A toy robot's right thigh is a hollow shell in two halves, and this is the outer one. It takes up to 0.28 N m from the hip crank while it swings ±10°. We build 60,000 a year.

Measure x outward from the robot's middle, y rearward, z from the floor. The halves meet on a plane at x = 45.8 − 0.042 z.

- Crank: hexagon, 9 mm across flats, two corners pointing along y, at y 0, z 188, from x 41 to 48.5, with a pilot hole for a 2.6 mm tapping screw.
- Knee: 8.3 mm pin at y 0, z 132. The shin's cheek, 29 mm across, begins 18 mm from the joint plane; the shin's hollow has a radius of 32 mm and ends 10.5 mm from the plane.
- A 3 mm pin of the shin, at y −15, z 121, crosses the thigh and swings ±10° about the knee. Inside the thigh it carries a link, whose eye is 7.4 mm across and reaches x 48; the motor's two leads run down beside it into the shin.
- Inner half: screw tubes meeting yours 9 mm outside the plane at (y, z) (−21.5, 142), (8, 163), (−16, 191).
- Cover pad: two hooks, 5 mm wide, 10 mm apart about z 166, at y −11 to −6.
- The hanging forearm passes at x 67.
- Knee guard: a forked tongue, 2 mm thick and 11.5 mm wide, comes in from the front, centred on the joint plane at z 142, and snaps over the inner half's screw tube there.
- The belt's underside is at z 205.1, out to x 42.

The torque decides the hip. A screw alone would work loose as the leg swings, so the crank's hexagon sits in a matching socket, 9.15 mm across flats, in a boss inside the shell. The screw only holds the thigh on, through a floor 1.8 mm thick, and its head sinks into an 8 mm well that the pad hides.

The shell is ABS, injection moulded and drawn outward, with 1.8 mm walls. Its lower end narrows to a tongue that reaches 10 mm from the joint plane and turns inside the shin with a radius of 31 mm. A hub, 25 mm across, stands out to 17.5 mm and leaves 0.5 mm to the cheek. Its bore is 8.5 mm, for 0.2 mm of play on the pin.

A curved slot, 4 mm wide, lets the shin's 3 mm pin swing 12° each way, so it never touches within the stride. Three bosses take the screws from the inner side. Beside the pad's two slots, short ribs end square for its barbs to catch.

CAD program (CadQuery, mm):

```python
"""Right thigh outer. Drawn as the left one, with x outward, then mirrored: in the result, outward is -x."""

import math
import cadquery as cq

WALL, RIB = 1.8, 1.3
DRAFT = 1.0
RIB_DRAFT = 0.6
FAR = 450
TUBE_D, BOSS_D, PILOT_D, CLEAR_D, FLOOR = 8, 5.5, 2.05, 3, 1.8
TONGUE_T = 2
TONGUE_RIM = 1.5
EYE_D = 8.5
HIP_Z = 188
KNEE_Z = 132
STRIDE = 10
LINK_Y = -15
LINK_DROP = 11
LINK_PIN_D = 3
CRANK_END = 48.5
HEX = 9
SEAM_X, SPLAY = 45.8, 2.4
THIGH = [(-30.3, 110), (-30.3, 160, 150), (-25, 204, 22), (17, 204, 15), (17, 172, 40), (8, 110)]  # y, z
THIGH_X, THIGH_HEM = 21.3, [(-40, 123.5), (-14, 131.7), (25, 149), (25, 215), (-40, 215)]
THIGH_FRONT = [(THIGH_X, 100), (62, 100), (59.5, 172, 150), (55.5, 194, 15), (41, 206), (26, 206), (THIGH_X, 199)]
HOOK_Y, HOOK_Z, HOOK_GAP, HOOK_T, HOOK_X, BARB = (-11, -6), 166, 10, 1.1, 53.5, 0.6  # two hooks of the pad snap behind ribs of the thigh
THIGH_PILLARS = [(-21.5, 142, 9), (8, 163, 9), (-16, 191, 9)]
TONGUE_W = 10
TONGUE_R = 31
HUB_W = 17.6
HUB_D = 25
CHEEK_D = 29


def spot(axis, u, v, w):
    """The point at w along an axis; u and v are the two other coordinates, in the order x, y, z."""
    return cq.Vector(*{"X": (w, u, v), "Y": (u, w, v)}[axis])


def lean(length, degrees=DRAFT):
    return abs(length) * math.tan(math.radians(degrees))


def polar(radius, degrees, centre=(0, 0)):
    return centre[0] + radius * math.cos(math.radians(degrees)), centre[1] + radius * math.sin(math.radians(degrees))


def rect(u0, u1, v0, v1):
    return [(u0, v0), (u1, v0), (u1, v1), (u0, v1)]


def grown(outline, by):
    """An outline of corners (u, v) or (u, v, radius), moved outward."""
    points = [cq.Vector(*p[:2]) for p in outline]
    hand = math.copysign(1, sum(a.cross(b).z for a, b in zip(points, points[1:] + points[:1])))
    moved = []
    for k, p in enumerate(points):
        a, b = (p - points[k - 1]).normalized(), (points[(k + 1) % len(points)] - p).normalized()
        corner = p + (a + b).cross(cq.Vector(0, 0, hand)) * (by / (1 + a.dot(b)))
        radius = outline[k][2] if len(outline[k]) > 2 else 0
        moved.append((corner.x, corner.y, radius and max(radius + by * math.copysign(1, a.cross(b).z * hand), 0.2)))
    return moved


def contour(points, radii):
    """A closed wire through points, its corners rounded."""
    arcs, ends = [], []
    for k, (p, r) in enumerate(zip(points, radii)):
        a, b = (points[k - 1] - p).normalized(), (points[(k + 1) % len(points)] - p).normalized()
        half = a.getAngle(b) / 2
        ends.append((p + a * (r / math.tan(half)), p + b * (r / math.tan(half))))
        middle = p + (a + b).normalized() * (r / math.sin(half) - r) if r else p
        arcs.append([cq.Edge.makeThreePointArc(ends[k][0], middle, ends[k][1])] if r else [])
    edges = []
    for k in range(len(points)):
        edges += [*arcs[k], cq.Edge.makeLine(ends[k][1], ends[(k + 1) % len(points)][0])]
    return cq.Wire.assembleEdges(edges)


def tiers(axis, outline, levels):
    """An outline carried along an axis through levels (place, growth)."""
    rings = [(w, grown(outline, by)) for w, by in levels]
    wires = [contour([spot(axis, u, v, w) for u, v, _ in ring], [p[2] for p in ring]) for w, ring in rings]
    return cq.Workplane(obj=cq.Solid.makeLoft(wires, True))


def prism(axis, outline, start, end, draft=DRAFT):
    """A drafted extrusion: true to the outline at start, narrower at end."""
    return tiers(axis, outline, [(start, 0), (end, -math.copysign(lean(end - start, abs(draft)), draft))])


def turned(at, profile):
    """A revolved profile of (diameter, place) about a line along x, closed along that line."""
    points = [(profile[0][1], 0), *((x, d / 2) for d, x in profile), (profile[-1][1], 0)]
    return cq.Workplane("XY", origin=(0, *at)).polyline(points).close().revolve(360, (0, 0), (1, 0))


def post(at, d, start, end, draft=DRAFT):
    """A drafted pin or hole: d across at start, narrower at end."""
    return turned(at, [(d, start), (d - 2 * math.copysign(lean(end - start, abs(draft)), draft), end)])


def bar(a, b, width):
    """The outline of a straight bar from a to b."""
    across = math.degrees(math.atan2(b[1] - a[1], b[0] - a[0])) + 90
    return [polar(width / 2, across, a), polar(-width / 2, across, a), polar(-width / 2, across, b), polar(width / 2, across, b)]


def arc_slot(centre, at, swing, width, start, end):
    """The slot that a pin at `at` needs to swing both ways about centre."""
    radius, middle = math.dist(at, centre), math.degrees(math.atan2(at[1] - centre[1], at[0] - centre[0]))
    first, last = middle - swing, middle + swing
    inner, outer = radius - width / 2, radius + width / 2
    return (
        cq.Workplane("YZ", origin=(start, 0, 0))
        .moveTo(*polar(outer, first, centre))
        .threePointArc(polar(outer, middle, centre), polar(outer, last, centre))
        .threePointArc(polar(width / 2, last + 90, polar(radius, last, centre)), polar(inner, last, centre))
        .threePointArc(polar(inner, middle, centre), polar(inner, first, centre))
        .threePointArc(polar(width / 2, first - 90, polar(radius, first, centre)), polar(outer, first, centre))
        .close()
        .extrude(end - start)
    )


def hexagon(across, at=(0, 0)):
    return [polar(across / math.sqrt(3), 60 * k, at) for k in range(6)]


KNEE_BORE = TUBE_D + 0.5


def seam(z):
    return SEAM_X - z * math.tan(math.radians(SPLAY))


def splayed(body):
    """A body drawn from x = 0, set on the leaning seam."""
    return body.rotate((0, 0, 0), (0, 1, 0), -SPLAY).translate((SEAM_X, 0, 0))


knee, hip, x = (0, KNEE_Z), (0, HIP_Z), seam(KNEE_Z)


def thigh_body(out):
    """The thigh's half, with its ridge and bevels, before the hem is cut."""
    levels = [(-2, 0.2 + out), (12.5 + out / 2, -1 + out), (26 + out / 2, -12.5 + out)]
    return splayed(tiers("X", THIGH, levels)).intersect(prism("Y", grown(THIGH_FRONT, out), -50, 50, 0))


def knee_tongue(out):
    """What reaches down into the shin: a hub, and a front that is round about the knee."""
    front = [(-28.5, 145), (-28.5, 130), (-32, 120), (-24, 109.5), (4, 120), (4, 145)]
    return (
        post(knee, 2 * (TONGUE_R + out), x - 3, x + TONGUE_W + out)
        .intersect(prism("X", grown(front, out), x - 3, x + 15))
        .union(post(knee, HUB_D + 2 * out, x - 3, x + HUB_W + out))
        .union(prism("X", grown(rect(-9, 7, KNEE_Z, 152), out), x - 3, x + HUB_W + out - 0.3))
    )


def thigh_form(out):
    """The thigh and its tongue, cut at the hem and beside the knee."""
    hem = prism("X", grown(THIGH_HEM, out), x - 5, x + 30)
    cheek = post(knee, CHEEK_D + 1 - 2 * out, x + HUB_W + out - 0.1, x + 30, -DRAFT)
    return thigh_body(out).intersect(hem).union(knee_tongue(out)).cut(cheek)


def hook(way, inner, outer):
    """A section (y, z) of the pad's upper or lower hook, counted outward from the face that its barb stands on."""
    return rect(*HOOK_Y, *(HOOK_Z + way * (HOOK_GAP / 2 + w) for w in (inner, outer)))


def boss(y, z, w, length=30):
    """A boss for a screw from the other shell, cored down to the wall."""
    profile = [
        (PILOT_D - 2 * lean(length - 1, RIB_DRAFT), length - 1),
        (PILOT_D, 0),
        (BOSS_D, 0),
        (BOSS_D + 2 * lean(length, RIB_DRAFT), length),
    ]
    return turned((y, z), [(d, seam(z) + w + along) for d, along in profile])


outside = thigh_form(0).cut(post(hip, TUBE_D, CRANK_END + FLOOR, 70, -RIB_DRAFT))
for s in (-1, 1):
    outside = outside.cut(prism("X", grown(hook(s, 0.08, HOOK_T + BARB + 0.1), 0.08), 50, 70, -RIB_DRAFT))
outside = outside.cut(post(knee, KNEE_BORE, 10, 70, 0)).cut(
    arc_slot(knee, (LINK_Y, KNEE_Z - LINK_DROP), STRIDE + 2, LINK_PIN_D + 1, 25, 55)
)

other_half = splayed(cq.Workplane("XY").box(FAR, 2 * FAR, 2 * FAR).translate((-FAR / 2, 0, 0)))

# The notch in the rim that the knee guard's tongue passes
eye = THIGH_PILLARS[0][:2]
tongue_slot = prism(
    "X",
    bar(eye, polar(13, 180, eye), EYE_D + 2 * TONGUE_RIM + 1.8),
    seam(eye[1]) - 1,
    seam(eye[1]) + TONGUE_T / 2 + 0.25,
    3,
)

core = (
    thigh_form(-WALL)
    .union(prism("X", [(-20, 116), (-17, 108), (0, 115), (-3, 124)], x - 1, x + TONGUE_W - WALL - 0.1, 3))  # open below, for link and leads
    .union(other_half)
    .union(tongue_slot)
)
for pillar in THIGH_PILLARS:
    core = core.cut(boss(*pillar))
core = (
    core.cut(post(hip, HEX + 4.8, CRANK_END - 6.5, 70, -RIB_DRAFT))
    .union(tiers("X", hexagon(HEX + 0.15, hip), [(CRANK_END - 7, 0.9), (CRANK_END - 5.8, 0), (CRANK_END, -0.06)]))
    .union(post(hip, CLEAR_D, CRANK_END - 1, CRANK_END + FLOOR + 0.5, 0))
)
for s in (-1, 1):
    core = core.cut(prism("X", grown(hook(s, -RIB - 0.2, 0.5), 0.05), HOOK_X, 70, -RIB_DRAFT))

piece = outside.cut(core)

result = piece.mirror("YZ")
```
